The front cross piece of a snow rover's aluminium frame holds the front end of a 25 mm roll pin and two rubber stops that limit the front axle's yaw. Measured from the pin's axis, two 32 × 76 mm rails centred 150 mm to each side are welded to its rear face, as are two plates, 50 wide and 8 thick, centred 104 mm out with their undersides 10.4 mm below the axis; the stops, 40 mm across with M8 studs, sit on its front face 141 mm out, level with the axis, and their nuts must stay within reach. Fork plates 68 mm wide pass above and below with their inner faces 45.3 mm from the axis, and swing ±7° about it. The pin brings about 2 kN, one plate up to 2 kN, one stop up to 1.9 kN, outdoors at −30 °C; three are needed a year.

The stop's 1.9 kN lands 9 mm from a rail's centreline, so it runs almost straight into the rail. The plate's 2 kN acts 46 mm from that line and bends the tube by less than 10 MPa. A 32 × 76 mm tube in 6061 with 3 mm walls matches the rails' height and welds to them all round.

At full roll a fork plate's edge comes down to 45.3 × cos 7° − 34 × sin 7° = 40.8 mm from the axis. The tube's half height of 38 leaves 2.8 mm.

The piece is sawn to 360 mm. Its ends stay open, 39 mm beyond each stop's centre, so a spanner reaches the nuts inside. The 9 mm stud holes go through the front wall only.

The pin passes both walls in 25 mm holes, reamed after welding so that distortion doesn't tilt it. Its 2 kN on two 3 mm walls is about 13 MPa. The tube is anodised with the finished frame.

The model, in FreeCAD:

```python
"""Nose member. Carries the roll pin's front end and both yaw stops, whose nuts are reached through its open ends"""

import math
import FreeCAD as App
import Part
from FreeCAD import Vector

WHEELBASE = 1000
YAW = 9
CLEAR = {3: 3.4, 4: 4.5, 5: 5.5, 6: 6.6, 8: 9}  # clearance holes
TUBE = 76
TUBE_T = 3
TUBE_R = 2
RAIL_W = 32
FRAME_FRONT = -416
NOSE_HALF = 180
NOSE_REACH = FRAME_FRONT + WHEELBASE / 2
ROLL_PIN_D = 25
STOP_D = 40
STOP_H = 20
STOP_Y = ((NOSE_REACH - STOP_H) * math.cos(math.radians(YAW)) - TUBE / 2) / math.sin(math.radians(YAW)) - STOP_D / 2


def tube(w, h, wall, length):
    outer = Part.makeBox(w, length, h, Vector(-w / 2, -length / 2, -h / 2))
    corners = [e for e in outer.Edges if e.BoundBox.YLength > length / 2]
    outer = outer.makeFillet(TUBE_R, corners)
    inner = Part.makeBox(w - 2 * wall, length + 2, h - 2 * wall,
                         Vector(-w / 2 + wall, -length / 2 - 1, -h / 2 + wall))
    return outer.cut(inner)


def cross_tube(length, rear_hole):
    """The roll pin's holes are reamed in line through the welded frame."""
    piece = tube(RAIL_W, TUBE, TUBE_T, length)
    for end, d in ((-1, ROLL_PIN_D), (1, rear_hole)):
        piece = piece.cut(Part.makeCylinder(d / 2, RAIL_W, Vector(0, 0, 0), Vector(end, 0, 0)))
    return piece


piece = cross_tube(2 * NOSE_HALF, ROLL_PIN_D)
for i in (-1, 1):
    piece = piece.cut(Part.makeCylinder(CLEAR[8] / 2, RAIL_W, Vector(0, i * STOP_Y, 0), Vector(-1, 0, 0)))

result = piece
Part.show(result)
```
